Datum: the wheel axis; heights are measured from it.
- Job: joins gearbox, bearing housing and wheel into one unit that drops out of a robot's frame.
- Inner side: gearbox with a 40 mm spigot, 3 mm long, and four M5 threads on a 52 mm circle at 45°.
- Outer side: bearing housing with a 40 mm spigot, 5 mm long, and four 6.6 mm holes on a 76 mm circle at 45°. Its face has four pockets, 10 mm wide and 6 mm deep, on a 52 mm circle at 45°, for the heads of the gearbox's M5 cap screws, which go in from this side.
- Frame bracket, against the inner face: 12 mm thick, with a 62 mm fork open downward. It has 6.6 mm holes at ±54, ±18 mm. Two downward-facing steps lie 25.5 mm below the axis, flat from 31 to 41 mm off centre; they are to take the weight.
- Room: 127 mm wide, 39 mm above the axis and 39 mm below.
- Load: 650 N upward, 94 mm outboard of mid-plate, and 200 N sideways at 125 mm radius.
- 40 a year.

Gearbox and wheel shaft must share one axis, so both spigots enter the same 40 mm bore from opposite sides. Their 3 and 5 mm leave 4 mm between them in a 12 mm plate.

The load bends the plate with 650 x 0.094 + 200 x 0.125 = 86 Nm. Across the bore 84 mm of width is left, so the stress is 86,000 / (84 x 12² / 6) = 43 MPa, low for 6061-T6.

Two holes for pressed 5 mm dowels lie 28 mm below the axis and 36.5 mm off centre. The dowels' tops meet the bracket's steps at 25.5 mm, so they set the height and carry the weight while the four M6 screws clamp. Those threads, and the housing's four, are cut in the plate, so no nuts are needed behind it.

The plate is 124 x 74 mm and is milled in two set-ups. Bore, dowel holes and threads are all cut in the first, which keeps them true to each other.

The model, in build123d:

```python
"""Drive plate. The gearbox's spigot enters its bore from one side and the bearing housing's from the other; bolted on, it closes the bracket's fork."""

import math
from build123d import *

CLEAR = {3: 3.4, 4: 4.5, 5: 5.5, 6: 6.6, 8: 9}  # clearance holes, ISO 273 medium
DOWEL_D = 5  # ISO 2338
FLOOR_Z = 89
WHEEL_D = 250
AXLE_Z = WHEEL_D / 2
BRACKET_T = 12
SPIGOT_D = 40
GEARBOX_CIRCLE = 52
FLANGE_CIRCLE = 76
BRACKET_Z0 = FLOOR_Z - AXLE_Z
DRIVE_PLATE, DRIVE_PLATE_R, DRIVE_BOLTS, DRIVE_DOWEL = (62, 38), 3, (108, 36), (36.5, -28)  # half length and top, corners, the bolts' pitches, a dowel
AXES = {"x": Vector(1, 0, 0), "y": Vector(0, 1, 0), "z": Vector(0, 0, 1)}
CUT = Mode.SUBTRACT


def across(axis, at):
    """The sketch plane square to an axis; its coordinates are the other two, in the order x, y, z."""
    return {"x": Plane.YZ.offset(at), "y": Plane.XZ.offset(-at), "z": Plane.XY.offset(at)}[axis]


def prism(axis, corners, start, end, radius=0, mode=Mode.ADD):
    """Extrudes an outline along an axis."""
    with BuildSketch(across(axis, start)) as outline:
        with BuildLine():
            FilletPolyline(*corners, radius=radius, close=True) if radius else Polyline(*corners, close=True)
        make_face()
    extrude(outline.sketch, end - start, dir=AXES[axis], mode=mode)


def block(axis, u0, u1, v0, v1, start, end, radius=0, mode=Mode.ADD):
    """Extrudes a rectangle along an axis."""
    prism(axis, [(u0, v0), (u1, v0), (u1, v1), (u0, v1)], start, end, radius, mode)


def rounds(axis, centres, d, start, end, mode=Mode.ADD):
    """Extrudes a pattern of circles along an axis."""
    with BuildSketch(across(axis, start)) as circles:
        with Locations(*centres):
            Circle(d / 2)
    extrude(circles.sketch, end - start, dir=AXES[axis], mode=mode)


def holes(axis, centres, d, start=-600, end=600):
    rounds(axis, centres, d, start, end, CUT)


def circle_of(d, count, start=0):
    return [(d / 2 * math.cos(a), d / 2 * math.sin(a)) for a in (math.radians(start + 360 * k / count) for k in range(count))]


def square_of(a, b=None, about=(0, 0)):
    return [(about[0] + i * a / 2, about[1] + j * (b or a) / 2) for i, j in ((-1, -1), (1, -1), (1, 1), (-1, 1))]


GEARBOX_HOLES, FLANGE_HOLES = circle_of(GEARBOX_CIRCLE, 4, 45), circle_of(FLANGE_CIRCLE, 4, 45)
DRIVE_DOWELS = [(e * DRIVE_DOWEL[0], DRIVE_DOWEL[1]) for e in (-1, 1)]

half, top = DRIVE_PLATE
with BuildPart() as p:
    block("z", -half, half, BRACKET_Z0, top, 0, BRACKET_T, DRIVE_PLATE_R)
    holes("z", [(0, 0)], SPIGOT_D)
    chamfer(p.edges().filter_by(GeomType.CIRCLE).group_by(SortBy.RADIUS)[-1], 0.4)
    holes("z", GEARBOX_HOLES, CLEAR[5])
    holes("z", FLANGE_HOLES + square_of(*DRIVE_BOLTS), 6)
    holes("z", DRIVE_DOWELS, DOWEL_D - 0.02)

result = p.part
```
